This ring stands on the 570 mm rim of a kettle grill's bowl, carries a roasting spit, and takes the grill's lid, which seats on a 570 mm rim. Heights are from the bowl's rim. The spit's axis crosses the centre at 113 mm. On one side the spit, 11.3 mm over its corners, passes through without touching, and tilts up 6° about a point 80 mm outside the wall when it is lifted out. On the other side its bushing drops in from above and turns on the wall under 64 N; its groove is 15 mm in diameter and 4 mm wide, centred 275.5 mm from the ring's centre, between shoulders of 20 and 22 mm. A motor bracket with a flat face, 276 mm from the centre, is held by two M5 bolts 58 mm apart, 57 mm below the axis, and brings 4.4 N m. The wall reaches 200 °C. We need 20,000 a year, at low cost and at most 3 kg each.

Low cost and 200 °C point to mild steel with stove paint. I use 1 mm DC01, which is ductile enough for rolled rims and gives about 2.4 kg. A strip is punched flat, rolled, seam-welded and then formed.

The foot steps out to a skirt, 578 mm inside, which centres the ring on the bowl with 4 mm of play. The top turns out to 570 mm for the lid. Both forms also stiffen the thin wall.

The spit's hole is 32 mm. Tilted 6°, the spit rises about 8 mm at the wall, so its corner reaches 14 mm from the axis; a 24 mm hole would foul it.

The notch is 24 mm wide, opens to 29 mm at the top, and ends 7.5 mm below the axis, where the groove rests. There the bushing's shoulders overlap the wall by at least 2.5 mm.

At the bolts the round wall falls 1.5 mm behind the bracket's flat face. Two pressed seats, 12 mm across, fill that gap.

The model, in CadQuery:

```python
"""Ring. z = 0 is the skirt's lower edge, 13 mm below the bowl's rim."""

import math

import cadquery as cq

RING_R, RING_H = 275, 158
RING_T = 1
WALL_R = RING_R + RING_T
RIM_R, RIM_FLAT, RIM_DROP, RIM_BEND = 285, 6.5, 2.5, 3  # held to the 570 mm of a kettle bowl's rim, so that its lid seats
SKIRT_R, SKIRT_H, SKIRT_BEND = 289, 13, 5  # goes over the rim of a 570 mm kettle bowl
SPIT_Z, SPIT_HOLE = 126, 32
NOTCH_W, NOTCH_MOUTH = 24, 29
BOLT_Y, BOLT_Z, BOLT_HOLE = 29, 69, 5.5
BOLTS_AT = [(-BOLT_Y, BOLT_Z), (BOLT_Y, BOLT_Z)]
SEAT_D, SEAT_FOOT, SEAT_H = 12, 22, 4  # flat seats pressed in the wall under the bracket
GROOVE_D = 15
NOTCH_Z = SPIT_Z - GROOVE_D / 2


def both_sides(half):
    return half + [(-y, z, r) for y, z, r in reversed(half)]


def outline(workplane, corners):
    """A closed wire with these (x, y, radius) corners, the first of them sharp."""
    points = [cq.Vector(x, y) for x, y, _ in corners]
    path = workplane.moveTo(points[0].x, points[0].y)
    for i in range(1, len(corners)):
        corner, radius = points[i], corners[i][2]
        if radius == 0:
            path = path.lineTo(corner.x, corner.y)
            continue
        back = (points[i - 1] - corner).normalized()
        ahead = (points[(i + 1) % len(points)] - corner).normalized()
        half_angle = back.getAngle(ahead) / 2
        reach = radius / math.tan(half_angle)
        start, end = corner + back * reach, corner + ahead * reach
        middle = corner + (back + ahead).normalized() * (radius / math.sin(half_angle) - radius)
        path = path.lineTo(start.x, start.y).threePointArc((middle.x, middle.y), (end.x, end.y))
    return path.close()


def notch(top):
    """Corners (y, z, radius) of the bushing's rest, which widens toward the rim."""
    return both_sides([
        (NOTCH_MOUTH / 2, top, 0),
        (NOTCH_MOUTH / 2, RING_H - 2 * RIM_BEND, 2),
        (NOTCH_W / 2, NOTCH_Z + NOTCH_W / 2 + 2, 2),
        (NOTCH_W / 2, NOTCH_Z, NOTCH_W / 2 - 1),
    ])


def seat_cones(x, inset=0):
    """Cones at the bolts that widen inward from x."""
    return cq.Workplane(obj=cq.Compound.makeCompound([
        cq.Solid.makeCone(SEAT_D / 2 - inset, SEAT_FOOT / 2 - inset, SEAT_H, cq.Vector(x, y, z), cq.Vector(1, 0, 0))
        for y, z in BOLTS_AT
    ]))


# the sheet's section: up one face, round the rim's lip and back down the other
lip_run = RIM_R - RING_R - RIM_FLAT
lip_length = math.hypot(lip_run, RIM_DROP)
lip_angle = math.atan2(RIM_DROP, lip_run)
profile = [
    (SKIRT_R, 0, 0),
    (SKIRT_R, SKIRT_H, SKIRT_BEND),
    (RING_R, SKIRT_H, RIM_BEND + RING_T),
    (RING_R, RING_H, RIM_BEND + RING_T),
    (RING_R + RIM_FLAT, RING_H, RIM_BEND + RING_T),
    (RIM_R, RING_H - RIM_DROP, 0),
    (RIM_R - RING_T * RIM_DROP / lip_length, RING_H - RIM_DROP - RING_T * lip_run / lip_length, 0),
    (RING_R + RIM_FLAT - RING_T * math.tan(lip_angle / 2), RING_H - RING_T, RIM_BEND),
    (WALL_R, RING_H - RING_T, RIM_BEND),
    (WALL_R, SKIRT_H + RING_T, RIM_BEND),
    (SKIRT_R + RING_T, SKIRT_H + RING_T, SKIRT_BEND + RING_T),
    (SKIRT_R + RING_T, 0, 0),
]
ring = outline(cq.Workplane("XZ"), profile).revolve(360, (0, 0, 0), (0, 1, 0))

# bolt seats
inside = cq.Workplane("XY").circle(RING_R + RING_T / 2).extrude(RING_H)
ring = ring.union(seat_cones(-WALL_R).cut(inside))
ring = ring.cut(seat_cones(-RING_R, RING_T / 3))

# the spit's hole and two bolt holes on the motor's side, and the notch opposite
opening_depth = 2 * (SKIRT_R - RING_R)
holes = (
    cq.Workplane("YZ", origin=(-SKIRT_R, 0, 0))
    .pushPoints(BOLTS_AT)
    .circle(BOLT_HOLE / 2)
    .moveTo(0, SPIT_Z)
    .circle(SPIT_HOLE / 2)
    .extrude(opening_depth)
)
rest = outline(cq.Workplane("YZ", origin=(SKIRT_R, 0, 0)), notch(RING_H + 1)).extrude(-opening_depth)

result = ring.cut(holes).cut(rest)
```
